Each of a spraying quadcopter's four motors stands on a box that shuts in its speed controller and passes 260 N of lift and up to 11 N m of torque to the arm; 2,000 a year. From the rotor's axis, x outward and heights from the floor plate, in mm: M4 screws come up through that plate at (±30, ±24), squeezing a 1.5 gasket to 1. The controller fills x -74.5 to 42, y ±26.5 (±18 by the screws) and heights 1.5 to 25.5 (only to 18.5 from x -46 outward), with M3 threads in its top at (-54, ±15) and (-66, ±15). The motor's base, 60 across, sits at 28.5 with four M4 threads on a 48 circle, turned 45 degrees, and a 28 bore whose bearing spring needs a seat at 31.5; a 16 wide washer and screw on the shaft turn down to 26.7, three 4.5 leads drop at (-36, 0) through a snap-in rubber grommet for a 12 hole, and rain and spray hit everything.

The box has to be stiff, tight and a good path for heat, and 2,000 a year pay for a die. I cast it in A380 and powder-coat only its outside. The pads, the motor's seat, the spigot and the spots under the heads of the controller's four screws are masked: a coat of 0.06 to 0.1 would creep under the screws' load, and could jam the spigot, which has 0.15 of play in the bore. It is 124 x 60 mm, with 2.5 mm walls, a 3 mm ceiling, and 1.5 to 2 degrees of draft.

The controller's top is screwed against the ceiling, so its heat goes straight into metal that the propeller's wash cools.

A 3 mm spigot on top enters the motor's bore. It centres the motor and is the seat for the bearing spring. The shaft's screw turns inside it, so the spigot holds a closed well 21.5 mm wide. A through hole there would let water onto the controller.

Four posts take the arm's screws in blind M4 threads, tapped after casting. Each post ends in a pad that stands 1 mm below the rim. The pads meet the floor plate metal to metal, so the screws that carry the lift stay tight and the gasket keeps its 1 mm. The holes in the ceiling are cast with taper and need no drilling. Eight of them take the screws of motor and controller, and leave 0.3 to 0.5 mm round each, where rain would creep in. So each screw goes in with a ring of silicone sealant under its head, and is drawn tight while that is wet, so that only a thin film stays and the screw keeps its tension. The silicone is a neutral-cure one, since the acid that the common kind gives off would corrode copper in the shut box. A screw that has been out gets fresh silicone.

The part in CadQuery (millimetres):

```python
"""Controller housing. z counts from the axis of the arm's tube; the floor plate's top lies at z = 25.5."""

import math
import cadquery as cq

CLEAR = {3: 3.4, 4: 4.5, 5: 5.5, 6: 6.6}
PITCH = {3: 0.5, 4: 0.7, 5: 0.8, 6: 1.0}
CLAMP_FLANGE = (20, 24)
CASE_X, CASE_W, CASE_TOP, CASE_WALL, CASE_SCREWS = (-78, 46), 60, 54, 2.5, (30, 24)
CASE_FLOOR_T = 1.5
CASE_PAD = (7.4, 1)
CASE_FOOT = CLAMP_FLANGE[1] + CASE_FLOOR_T
CASE_RIM = CASE_FOOT + CASE_PAD[1]
PHASE_HOLE_D = 12
MOTOR_PCD = 48
BASE_VENT_R = 36
BEARING_D = 28
BEARING_Z = (58, 86)
PRELOAD_GAP = 1
Z = cq.Vector(0, 0, 1)
SIDES = (1, -1)
CORNERS = [(1, 1), (-1, 1), (-1, -1), (1, -1)]


def polar(r, angle):
    return r * math.cos(math.radians(angle)), r * math.sin(math.radians(angle))


def four(x, y):
    return [(sx * x, sy * y) for sx, sy in CORNERS]


def drafted(w, h, r, z0, z1, draft, corners=None):
    """A prism that narrows from z0 to z1."""
    by = (z1 - z0) * math.tan(math.radians(draft))
    start = cq.Sketch().rect(w, h).vertices(corners).fillet(r)
    end = cq.Sketch().rect(w - 2 * by, h - 2 * by).vertices(corners).fillet(r - by)
    return (
        cq.Workplane("XY", origin=(0, 0, z0))
        .placeSketch(start, end.moved(cq.Location(cq.Vector(0, 0, z1 - z0))))
        .loft(ruled=True)
    )


def rod(at, along, d, length, end_d):
    return cq.Solid.makeCone(d / 2, end_d / 2, length, cq.Vector(*at), along)


DRILL_POINT = 0.3

CASE_L = CASE_X[1] - CASE_X[0]
CASE_MID = (sum(CASE_X) / 2, 0, 0)
CASE_CEILING = CASE_TOP - 3
MOTOR_SCREWS = [polar(MOTOR_PCD / 2, 45 + 90 * k) for k in range(4)]
ESC_SCREWS = [(x, side * 15) for x in (-54, -66) for side in SIDES]  # these and the motor's screws get neutral-cure silicone under their heads
SHAFT_WELL_D = 21.5  # a closed well for the rotor shaft's screw

# outer body with the bearing's spigot
case = (
    drafted(CASE_L, CASE_W, 7, CASE_RIM, CASE_TOP, 1.5)
    .translate(CASE_MID)
    .faces(">Z").edges().fillet(2)
    .union(cq.Workplane(obj=rod((0, 0, CASE_TOP), Z, BEARING_D - 0.15, BEARING_Z[0] - PRELOAD_GAP - CASE_TOP, BEARING_D - 0.5)))
    .cut(rod((0, 0, CASE_CEILING - 0.5), Z, SHAFT_WELL_D - 0.3, BEARING_Z[0] - CASE_CEILING, SHAFT_WELL_D + 0.3))
)

# room inside, less the screw posts and the floor of the well
room = drafted(
    CASE_L - 2 * CASE_WALL, CASE_W - 2 * CASE_WALL, 7 - CASE_WALL, CASE_RIM, CASE_CEILING, 2
).translate(CASE_MID)
post_y = (CASE_SCREWS[1] - 3.8, CASE_W / 2)
post = drafted(
    2 * 3.8, post_y[1] - post_y[0], 3.5, CASE_RIM, CASE_CEILING, -2, "<Y"
).translate((0, sum(post_y) / 2, 0))
for turn in (0, 180):
    for side in SIDES:
        room = room.cut(post.translate((side * CASE_SCREWS[0], 0, 0)).rotate((0, 0, 0), (0, 0, 1), turn))
room = (
    room.faces(">Z").edges().fillet(1)
    .cut(rod((0, 0, CASE_CEILING), -Z, SHAFT_WELL_D + 6, 3, SHAFT_WELL_D + 2))
)
case = case.cut(room)

# pads under the posts
for x, y in four(*CASE_SCREWS):
    case = case.union(cq.Workplane(obj=rod((x, y, CASE_RIM), -Z, *CASE_PAD, CASE_PAD[0] - 0.2)))

# holes through the ceiling
for (x, y), d in [((-BASE_VENT_R, 0), PHASE_HOLE_D), *[(at, CLEAR[4]) for at in MOTOR_SCREWS], *[(at, CLEAR[3]) for at in ESC_SCREWS]]:
    case = case.cut(rod((x, y, CASE_CEILING), Z, d + 0.5, BEARING_Z[0] - CASE_CEILING, d - 0.3))

# blind M4 threads in the posts
d, depth = 4, 11
core, end = d - PITCH[d], depth + 4 * PITCH[d]
bore = (
    cq.Workplane("XZ")
    .polyline([(0, 0), (d / 2, 0), (d / 2, depth), (core / 2, depth), (core / 2, end), (0, end + DRILL_POINT * core)])
    .close()
    .revolve(360, (0, 0, 0), (0, 1, 0))
)
for x, y in four(*CASE_SCREWS):
    case = case.cut(bore.translate((x, y, CASE_FOOT)))

result = case
```
